Design the piston of a rear brake caliper. Fluid drives it at 100 bar (150 proof); a parking mechanism inside pushes it with 12 kN. 100,000 yearly.

Datum: its axis, y towards the pad, wound back.

- Cylinder: bore 42.9, y -26 to 18; rubber seal at y 11.7 to 14.5. Stroke 24.
- Pad: back at y 36, with a pin that sits in a notch of the piston and keeps it from turning. A wind-back tool has two lugs 6 wide, from radius 12 outwards.
- Dust boot: inner bead 38 bore, 2.9 wide, centred at y 31.8; it covers the piston from y 18.
- Adjuster nut: cone 26 across at y 17, narrowing 0.8 per mm to y 25; nose 9.96 with O-ring at y 28 to 30, ending at y 31.5. Fluid must press the nut forward.
- Behind its flange (y 15): bearing and washers up to 29.6 across, to y 9, held by a snap ring SB 30.
- Spring cover inside: 27 across, up to y -11.

This is a cup with a clutch seat in its head. C10C steel is extruded cold to the cup, then bored and grooved, which wastes little metal at this volume. The outside is ground to 42.8 mm and hard chromed, since the seal slides on it and salt gets near it.

The skirt is bored to 38 mm, clear of the spring cover, leaving 2.4 mm of wall. At full stroke part of it has left the seal, and 150 bar inside gives 15 x 19 / 2.4 = 119 MPa. With 24 mm of stroke, 15 mm still lies in the bore.

The head holds the cone and a 10 mm guide for the nut's nose. A 2 mm hole vents the room ahead of the nose to the space under the boot. Without it, trapped pressure could stop the fluid pressing the nut onto its cone.

A tapered rear edge leads the piston through its seal. Two notches, 2 mm deep, take the wind-back tool and the pad's pin. They are 6.4 mm wide, since 6 mm would leave the tool's 6 mm lugs no play. Their round inner ends are centred at radius 12, where the lugs begin, and so end at radius 8.8. If they ended at radius 12 instead, they would reach full width some 3 mm too far out, and the lugs' inner corners would foul them.

The model, in FreeCAD:

```python
"""Piston. Its axis is Z here, which is the brief's y."""

from math import cos, radians, sin

import FreeCAD as App
import Part
from FreeCAD import Vector

RECESS_D = 54
CLIP_W = 1.3
NEEDLE_D = 2
WASHER_T = 1
SNAP_T = 1.2
PISTON_D, PISTON_FACE_Y, PISTON_END_Y, PISTON_BORE_D, SKIRT_D, SKIRT_Y = 42.8, 36, -21, 30, 38, 2
BOOT_GROOVE_D, BOOT_GROOVE_Y, BOOT_GROOVE_W = 39.4, 30.5, 2.5
NOTCH_W, NOTCH_L, NOTCH_R, VENT_D = 6.4, 2, 12, 2  # the notches have their full width from NOTCH_R outwards
VENT_POS, VENT_DIR = Vector(PISTON_D / 2, 0, 28), Vector(-cos(radians(13)), 0, sin(radians(13)))  # opens under the boot, well ahead of the piston seal
CONE_D, CONE_Y, CONE_END_Y, CONE_SLOPE, GUIDE_D, GUIDE_END_Y = 26, 17, 26, 0.4, 10, 33  # the cone holds over twice the thread's torque, and lets go
PISTON_OUTSIDE = [(PISTON_D / 2 - 0.6, PISTON_END_Y), (PISTON_D / 2, PISTON_END_Y + 2), (PISTON_D / 2, PISTON_FACE_Y - 0.5), (PISTON_D / 2 - 0.5, PISTON_FACE_Y)]
PISTON_INSIDE = [(GUIDE_D / 2, GUIDE_END_Y), (GUIDE_D / 2, CONE_END_Y + 0.8), (GUIDE_D / 2 + 0.4, CONE_END_Y), (CONE_D / 2 - CONE_SLOPE * (CONE_END_Y - CONE_Y), CONE_END_Y),
                 (CONE_D / 2, CONE_Y), (PISTON_BORE_D / 2, CONE_Y), (PISTON_BORE_D / 2, SKIRT_Y + 4), (SKIRT_D / 2, SKIRT_Y), (SKIRT_D / 2, PISTON_END_Y)]
NUT_FLANGE_Y = 15
WAVE_H = 2
WAVE_Y = NUT_FLANGE_Y - NEEDLE_D - WASHER_T - WAVE_H
STACK_CLIP_D, STACK_CLIP_Y = 31, WAVE_Y - WASHER_T - SNAP_T  # groove for a snap ring SB 30


profile = [Vector(x, 0, z) for x, z in [*PISTON_OUTSIDE, (0, PISTON_FACE_Y), (0, GUIDE_END_Y), *PISTON_INSIDE]]
part = Part.Face(Part.makePolygon(profile + profile[:1])).revolve(Vector(0, 0, 0), Vector(0, 0, 1), 360)

boot_groove = Part.makeCylinder(RECESS_D / 2, BOOT_GROOVE_W, Vector(0, 0, BOOT_GROOVE_Y)).cut(
    Part.makeCylinder(BOOT_GROOVE_D / 2, BOOT_GROOVE_W, Vector(0, 0, BOOT_GROOVE_Y))
)
clip_groove = Part.makeCylinder(STACK_CLIP_D / 2, CLIP_W, Vector(0, 0, STACK_CLIP_Y))

# notches for the pad's pin and the wind-back tool
notch_z = PISTON_FACE_Y - NOTCH_L
left = Vector(-NOTCH_W / 2, NOTCH_R, notch_z)
right = Vector(NOTCH_W / 2, NOTCH_R, notch_z)
notch_end = Part.Arc(left, Vector(0, NOTCH_R - NOTCH_W / 2, notch_z), right).toShape()
notch_sides = Part.makePolygon([
    right,
    Vector(NOTCH_W / 2, RECESS_D / 2, notch_z),
    Vector(-NOTCH_W / 2, RECESS_D / 2, notch_z),
    left,
])
notch = Part.Face(Part.Wire([notch_end, *notch_sides.Edges])).extrude(Vector(0, 0, NOTCH_L))
opposite_notch = notch.rotated(Vector(0, 0, 0), Vector(0, 0, 1), 180)

# vents the room ahead of the nut's seal, so that high pressure locks the cone
vent = Part.makeCylinder(VENT_D / 2, PISTON_D / 2 - 2, VENT_POS - VENT_DIR, VENT_DIR)

result = part.cut(boot_groove).cut(clip_groove).cut(notch).cut(opposite_notch).cut(vent).removeSplitter()
Part.show(result)
```
